- Closes the underside of a small turning lamp drum and carries a mirror on its outer face.
- Datum: the drum's turning axis, with the lamp facing up.
- The drum's shell ends 3.8 below the axis: 29.4 across, wall 1.5, with a notch 4 wide on each side under a brass strip.
- Strips: lower face 2.3 below the axis, on pegs 2.0 across, 8 either side of centre, that reach 4.9 below the axis. They must not lift off.
- LED: base 0.2 above the axis, leads 2.54 apart; it must not be pushed in.
- Mirror: glass, 24 across, 1.1 thick, self-adhesive.
- The drum turns fully round; a bar stands 20.2 behind its axis.
- Load: a finger's push of 20 N.
- Make 100,000 a year.

This half has to shut the drum and trap what is inside, so I mould it in ABS, which can be solvent-cemented to an ABS shell. It is a shallow cup that ends 10 mm below the axis. Its outer corner then sweeps less than 18 mm, clear of the bar.

The mirror lies in a recess 25 mm across and 1.5 mm deep, so the glass sits 0.4 mm below the rim and its edge is covered. The floor above it is 1.5 mm thick.

Inside, two hollow posts with 2.2 mm bores slip over the pegs and hold the strips up. A rib 1.2 mm thick passes between the LED's leads and ends 0.1 mm under its base, so a push on the LED goes into the floor and not the solder. Two tongues, 3.8 mm wide, fill the drum's notches up to the strips.

The model, in FreeCAD:

```python
"""Lamp cover."""

from math import radians, tan
import FreeCAD as App
import Part
from FreeCAD import Vector

WALL, THIN, RIB, ROUND = 2, 1.5, 1.2, 0.6
FINE_DRAFT = 0.6
PLAY = 0.2
SEAT = 0.1
PEG_D = 2
DRUM_D = 29.5
DRUM_SEAM = -3.8
DRUM_BOTTOM = -10
LED_D = 5
LED_Z = 0.2
MIRROR_D = 24
STRIP_Z = -2.3
STRIP_PAD = 4
STRIP_PEG_X = 8


def lean(length, taper=FINE_DRAFT):
    return abs(length) * tan(radians(taper))


def turned(*corners, x=0):
    """Revolves (r, z) corners about the upright axis at x."""
    points = [Vector(x + r, 0, z) for r, z in corners]
    face = Part.Face(Part.makePolygon(points + points[:1]))
    return face.revolve(Vector(x, 0, 0), Vector(0, 0, 1), 360)


def pillar(d, z0, z1, x):
    """A boss that stands on the wall at z0."""
    return turned((0, z0), (d / 2, z0), (d / 2 - lean(z1 - z0), z1), (0, z1), x=x)


def circles(shape, radius, z):
    return [
        e for e in shape.Edges
        if isinstance(e.Curve, Part.Circle)
        and abs(e.Curve.Radius - radius) < 0.001
        and abs(e.Curve.Center.z - z) < 0.001
    ]


r, floor = DRUM_D / 2 - lean(DRUM_SEAM), DRUM_BOTTOM + 2 * THIN
recess = MIRROR_D / 2 + 0.5
boss_d = PEG_D + 2 * RIB

cover = turned(
    (0, floor), (r - THIN - SEAT, floor), (r - THIN, DRUM_SEAM), (r, DRUM_SEAM), (r - SEAT, DRUM_BOTTOM),
    (recess + SEAT, DRUM_BOTTOM), (recess, floor - THIN), (0, floor - THIN),
)
cover = cover.makeFillet(1, circles(cover, r - SEAT, DRUM_BOTTOM))
cover = cover.makeFillet(ROUND, circles(cover, r - THIN - SEAT, floor))

# tongues that close the drum's notches under the strips
tongue_h = STRIP_Z - DRUM_SEAM
tongue_w = STRIP_PAD - PLAY
base = Vector(0, 0, DRUM_SEAM)
ring = Part.makeCylinder(r, tongue_h, base).cut(Part.makeCylinder(r - THIN, tongue_h, base))
tongues = ring.common(
    Part.makeBox(tongue_w, DRUM_D, tongue_h, Vector(-tongue_w / 2, -DRUM_D / 2, DRUM_SEAM))
)
# the seam of the ring stays clear of the tongues
tongues.rotate(Vector(0, 0, 0), Vector(0, 0, 1), 90)
cover = cover.fuse(tongues)

for x in (STRIP_PEG_X, -STRIP_PEG_X):
    cover = cover.fuse(pillar(boss_d, floor, STRIP_Z, x))
cover = cover.makeFillet(WALL / 4, circles(cover, boss_d / 2, floor))
for x in (STRIP_PEG_X, -STRIP_PEG_X):
    cover = cover.cut(
        Part.makeCylinder((PEG_D + PLAY) / 2, STRIP_Z - floor, Vector(x, 0, floor))
    )

# backs the LED, between its leads
top = LED_Z - SEAT
inset = lean(top - floor)
rib = Part.makeWedge(
    -RIB / 2, floor, -LED_D / 2, -LED_D / 2 + inset, -RIB / 2 + inset,
    RIB / 2, top, LED_D / 2, LED_D / 2 - inset, RIB / 2 - inset,
)
rib.rotate(Vector(0, 0, 0), Vector(1, 0, 0), 90)
cover = cover.fuse(rib)

result = cover
Part.show(result)
```
